A drone's search gear hangs below the body on two steel posts and must come off in the field. This piece joins the posts to the body. One per aircraft, 20 a year.

Datum: on the body's flat underside, midway between the posts; y points aft, z down.

- M3 threads in the body at (-12, -13), (12, -13) and (0, 12), backed by metal.
- The posts are 5 mm in diameter, at x = ±5.75. They come from below and end at z = 25.
- Each post has a 2.7 mm hole along x at z = 31, for one M2.5 bolt through both.
- The gear's top is at z = 73.
- A knock on the search coil pushes with 10 N, fore and aft or sideways, 630 mm below the body. The gear's own weight, which hangs forward, adds up to 1.4 N m.
- Play in the joint may move the coil 5 mm either way at most.

The push makes 10 × 0.63 = 6.3 N m at the body. Over the 25 mm between front and rear screws that is 252 N on the rear one, too much to leave to plastic that creeps. I mill the hanger from 6061-T6; at 20 a year a block and a few set-ups are enough.

A 4 mm flange follows the triangle of screws. The rear screw stands 7 mm from the stem, so its pull bends the flange to about 28 MPa. The stem is 21.5 × 10 mm. With the weight added it sees 7.7 N m, or about 23 MPa.

The hanger is 42 mm tall, so its lower end reaches 17 mm down over the posts. The 5.1 mm bores are 18 mm deep and end 1 mm beyond the posts. That fit limits rocking at the coil to about 0.1 / 17 × 590 = 3.5 mm, and 0.4 mm chamfers lead the posts in. At least 2.4 mm of metal stays round each bore. The cross hole runs through the stem and both bores.

The model, in build123d:

```python
"""Hanger. Origin: the middle of the stem's lower end, 42 mm below the body's underside; z points up."""

from build123d import *

M3_CLEAR = 3.4
PILLAR_R = 82
HANGER_Y, HANGER_H, HANGER_FLANGE, HANGER_STEM, HANGER_EAR_R = 70, 42, 4, (21.5, 10, 2.5), 7.5
HANGER_SCREWS = [(-12, -13), (12, -13), (0, PILLAR_R - HANGER_Y)]
HANGER_BORE, HANGER_BORE_L, HANGER_LEAD_IN, HANGER_PIN_Z, HANGER_PIN_HOLE = 5.1, 18, 0.4, 11, 2.7
HANGER_POST_X = 5.75
UP = (Align.CENTER, Align.CENTER, Align.MIN)

with BuildPart() as hanger:
    with BuildSketch(Plane.XY.offset(HANGER_H - HANGER_FLANGE)):
        Polygon(*HANGER_SCREWS, align=None)
        offset(amount=HANGER_EAR_R)
        with Locations(*HANGER_SCREWS):
            Circle(M3_CLEAR / 2, mode=Mode.SUBTRACT)
    extrude(amount=HANGER_FLANGE)
    with BuildSketch():
        RectangleRounded(*HANGER_STEM)
    extrude(amount=HANGER_H - HANGER_FLANGE)
    with Locations((-HANGER_POST_X, 0), (HANGER_POST_X, 0)):
        Cylinder(HANGER_BORE / 2, HANGER_BORE_L, align=UP, mode=Mode.SUBTRACT)
        Cone(HANGER_BORE / 2 + HANGER_LEAD_IN, HANGER_BORE / 2, HANGER_LEAD_IN, align=UP, mode=Mode.SUBTRACT)
    with Locations((0, 0, HANGER_PIN_Z)):
        Cylinder(HANGER_PIN_HOLE / 2, HANGER_STEM[0], rotation=(0, 90, 0), mode=Mode.SUBTRACT)

result = hanger.part
```
